- Half a cross-section rib of an airship gondola. It hangs floor and load from a rail along the roof edge and gives the skin its shape.
- Datum: gondola centreline, at the outer face of the bottom skin.
- Skin, 0.8 mm thick. Outer face: flat to 500 mm out, radius 480 through 83°, straight 560, radius 480 through 16° more, then straight to the roof edge.
- Keel: side face 50 mm out, 40 mm high, standing on the skin.
- Floor beam: centre 470 mm up. Roof: 2,555 mm up.
- Rail: 50 mm tube, centre 782 mm out and 2,588 mm up, with a 4 mm cap between it and the rib.
- Load: 1.9 kN from a full bay, doubled in a bump. Side loads at the landing leg go into separate braces.
- 24 a year.

The rib must follow the skin in one sweep from keel to rail, so I bend it from a single length of 40 x 40 x 2 mm S355 box tube, about 3.27 m long. Between its rounded corners the outer wall gives the skin a flat strip of 32 mm to bond to. The centreline lies 20.8 mm inside the skin's outer face, which makes both bends 459 mm in radius, more than eleven times the tube's width.

The load hangs up to 245 mm outboard of the rail. That bends the tube with 1.9 kN x 245 mm = 466 N m, or 135 MPa, and 270 MPa in a bump. S355 yields at 355. This leaves out the help of the floor and roof beams.

The ends are cut square, to butt on the keel's side and take the cap under the rail. It is painted after welding.

The model, in build123d:

```python
"""Frame. y is outward from the gondola's centreline and z is up; the bottom skin's outer face lies at z = 1030."""

import math
from build123d import *

KEEL_Z, SKIN, LAP = 1030, 0.8, 20
BOTTOM_W, BILGE_R, FLARE, FLANK, TUMBLE, SIDE = 500, 480, 7, 560, 9, 1455  # half section: flat, bilge, flank, knuckle, side
TUBE = {"type": "box", "w": 40, "h": 40, "wall": 2, "r": 4}
KEEL = {"type": "box", "w": 100, "h": 40, "wall": 2, "r": 4}
CUT = Mode.SUBTRACT


def sin(degrees):
    return math.sin(math.radians(degrees))


def cos(degrees):
    return math.cos(math.radians(degrees))


def arc(radius, turn):
    """A step of a run: an arc that turns left (+) or right (-)."""
    return radius * math.radians(abs(turn)), turn


def ahead(spot, length, turn=0, left=0):
    """A spot is (u, v, heading). This is the spot one step further on, and so far to its left."""
    u, v, heading = spot
    chord = 2 * length / math.radians(turn) * sin(turn / 2) if turn else length
    end = heading + turn
    return u + chord * cos(heading + turn / 2) - left * sin(end), v + chord * sin(heading + turn / 2) + left * cos(end), end


def spots(start, steps):
    """A run is a first spot and steps of (length, turn): straights and arcs, each tangent to the last."""
    found = [start]
    for step in steps:
        found.append(ahead(found[-1], *step))
    return found


def edges_of(run, left=0):
    """The edges of a run, or of its parallel."""
    edges = []
    for spot, (length, turn) in zip(spots(*run), run[1]):
        a, b, c = (Vector(ahead(spot, length * f, turn * f, left)[:2]) for f in (0, 0.5, 1))
        edges.append(Edge.make_three_point_arc(a, b, c) if turn else Edge.make_line(a, c))
    return edges


def frame_at(origin, z, x=None):
    """The place whose z axis (and x axis) point these ways."""
    return Location(Plane(origin, x_dir=x, z_dir=z))


def outline_of(section):
    """A stock section as a sketch."""
    with BuildSketch() as sketch:
        if section.get("r"):
            RectangleRounded(section["w"], section["h"], section["r"])
            RectangleRounded(section["w"] - 2 * section["wall"], section["h"] - 2 * section["wall"], section["r"] - section["wall"], mode=CUT)
        elif section["type"] == "box":
            Rectangle(section["w"], section["h"])
            Rectangle(section["w"] - 2 * section["wall"], section["h"] - 2 * section["wall"], mode=CUT)
        else:
            Circle(section["d"] / 2)
            if "wall" in section:
                Circle(section["d"] / 2 - section["wall"], mode=CUT)
    return sketch.sketch


SECTION = ((0, KEEL_Z, 0), [(BOTTOM_W, 0), arc(BILGE_R, 90 - FLARE), (FLANK, 0), arc(BILGE_R, FLARE + TUMBLE), (LAP, 0)])
TUBE_W = TUBE["w"]
KEEL_W = KEEL["w"]
MIDDLE = SKIN + TUBE_W / 2
CAP_T = 4  # a cap closes each frame and carries the rail
FRAME_RUN = ((KEEL_W / 2, KEEL_Z, 0), [(BOTTOM_W - KEEL_W / 2, 0), *SECTION[1][1:-1], (LAP + SIDE - CAP_T, 0)])
run = FRAME_RUN
left = MIDDLE
section = TUBE

y, z, heading = ahead(run[0], 0, 0, left)
with BuildPart() as tube:
    sweep(frame_at((0, y, z), (0, cos(heading), sin(heading)), (0, -sin(heading), cos(heading))) * outline_of(section), Plane.YZ * Wire(edges_of(run, left)))

result = tube.part
```
